- Outer half of a toy robot's left upper arm, between shoulder and forearm. It is visible and should look like metal.
- Datum: centre of the shoulder's socket; x runs down the arm, y toward the back. The other half meets it on the x-y plane.
- Shoulder: spherical seat of 13.6 mm radius, closed round the arm; its outer side is open, so the arm shows there. The opening's rim is notched round the stem, with 0.1 mm a side, and on the inner side the seat has a flat 8.1 mm from its centre.
- Forearm: begins at x = 29.8, y = −9, its axis turned 53° forward from x. Its end wall is 1.3 mm thick, with a hole of 12.1 mm radius; in the hole's edge is a notch of 1.4 mm radius for a key, centred at x = 20.2, y = −16.2 on the x-y plane. The forearm closes round the arm in two halves.
- Neither joint moves in use, and the forearm must not twist.
- Load: 90 N pull on the hand. The line of pull passes 17 mm from the elbow.
- 200,000 a year.

Both neighbours close round the arm, so it can hold by shape at each end. At the shoulder it is a ball of 13.5 mm radius; the stem in its notch and a flat on the other half keep the ball from turning. At the elbow, a neck of 12 mm radius lies in the forearm's hole between a visible cap and a flange of 13.7 mm radius. A small key on the neck stops twisting.

It is moulded in ABS in halves, because a bent hollow arm can't release a core. The paint is silver. One screw boss stands in the middle of the ball; the screw enters from the other half, so the visible dome stays clean.

The pull bends the arm with 90 × 17 = 1,530 N mm. The stem is therefore 2.8 mm thick, against 1.3 mm in the ball. As a closed tube it would see about 6 MPa. The halves share only one screw, so they work partly on their own. I expect 21 MPa, half of ABS's yield, at about 80 N; a pull test must settle it.

The part in CadQuery (millimetres):

```python
"""Left upper arm outer."""

import math
import cadquery as cq

wall = 1.3
stout_wall = 2.8  # where a pull on the arm bends it
rib_draft = 0.6
pilot_d = 1.8
boss_d, spigot_d, spigot_high = 4.6, 3.8, 1.0
ball_r = 13.5
elbow_at = (29.8, -9)
elbow_angle = 37
arm_r, arm_long = (7.6, 8.3), 27
elbow_r, elbow_neck_r, elbow_flange_r, key_r = 15, 12, 13.7, 1.3


def slope(degrees):
    return math.tan(math.radians(degrees))


def way_of(degrees):
    return cq.Vector(math.cos(math.radians(degrees)), math.sin(math.radians(degrees)), 0)


elbow, elbow_way, elbow_up = cq.Vector(*elbow_at, 0), way_of(elbow_angle - 90), way_of(elbow_angle - 180)

# profile planes: x runs along the axis of revolution, y points down
arm_plane = cq.Plane(origin=(0, 0, 0), xDir=(1, 0, 0), normal=(0, 1, 0))
elbow_plane = cq.Plane(origin=elbow, xDir=elbow_way, normal=elbow_up * -1)


def ball_and_tube(under, deep):
    """The ball a depth under its skin, and the tube at a depth of its own."""
    tube = (
        cq.Workplane(arm_plane)
        .moveTo(6, 0)
        .lineTo(6, arm_r[0] - 0.3 - deep)
        .lineTo(arm_long, arm_r[1] - 0.6 - deep)
        .spline(
            [(arm_long + 3.6 - 0.5 * deep, arm_r[1] - 2.4 - 0.8 * deep), (arm_long + 5.5 - deep, 0)],
            includeCurrent=True,
        )
        .close()
        .revolve(360, (0, 0, 0), (1, 0, 0))
    )
    return cq.Workplane("XY").sphere(ball_r - under).union(tube)


def upper_arm_form(under):
    deep = under * stout_wall / wall
    if under:
        cap = [
            (-9, 5.2 - 0.4 * deep),
            (-7.5 + deep, 5.3 - 0.4 * deep),
            (-7.5 + deep, 6.5 - 0.4 * deep),
            (-1.2 - 0.5 * under, elbow_neck_r + 0.9 - 1.6 * under),
            (-0.6, elbow_neck_r - under),
            (4, elbow_neck_r - under),
        ]
    else:
        cap = [
            (-7.5, 6.5),
            (-2.2, elbow_r - 1.3),
            (-0.8, elbow_r),
            (-0.3, elbow_r),
            (-0.1, elbow_neck_r),
            (wall + 0.15, elbow_neck_r),
            (wall + 0.25, elbow_flange_r),
            (2 * wall, elbow_flange_r),
            (2 * wall + 0.2, 10),
        ]
    elbow_cap = (
        cq.Workplane(elbow_plane)
        .polyline([(cap[0][0], 0), *cap, (cap[-1][0], 0)])
        .close()
        .revolve(360, (0, 0, 0), (1, 0, 0))
    )
    return ball_and_tube(under, deep).union(elbow_cap)


def boss(reach):
    """A screw boss from its tip to the wall; its spigot locates the other half."""

    def pilot_r(z):
        return pilot_d / 2 + 0.04 - (z + 2) * slope(rib_draft)

    return (
        cq.Workplane("XZ")
        .polyline(
            [
                (pilot_r(-spigot_high), -spigot_high),
                (spigot_d / 2 - 0.2, -spigot_high),
                (spigot_d / 2, 0.2 - spigot_high),
                (spigot_d / 2, 0),
                (boss_d / 2, 0),
                (boss_d / 2 + reach * slope(rib_draft), reach),
                (pilot_r(reach), reach),
            ]
        )
        .close()
        .revolve(360, (0, 0, 0), (0, 1, 0))
    )


key = (
    cq.Workplane(cq.Plane(origin=elbow + elbow_up * elbow_neck_r, xDir=(0, 0, -1), normal=elbow_way))
    .workplane(offset=-0.6)
    .circle(key_r)
    .extrude(wall + 1.2)
)

# all that lies across the parting
beyond = cq.Workplane("XY").box(200, 200, 100, centered=(True, True, False)).translate((0, 0, -100))

result = (
    upper_arm_form(0)
    .union(key)
    .cut(upper_arm_form(wall))
    .cut(beyond)
    .union(boss(ball_r - wall / 2))
)
```
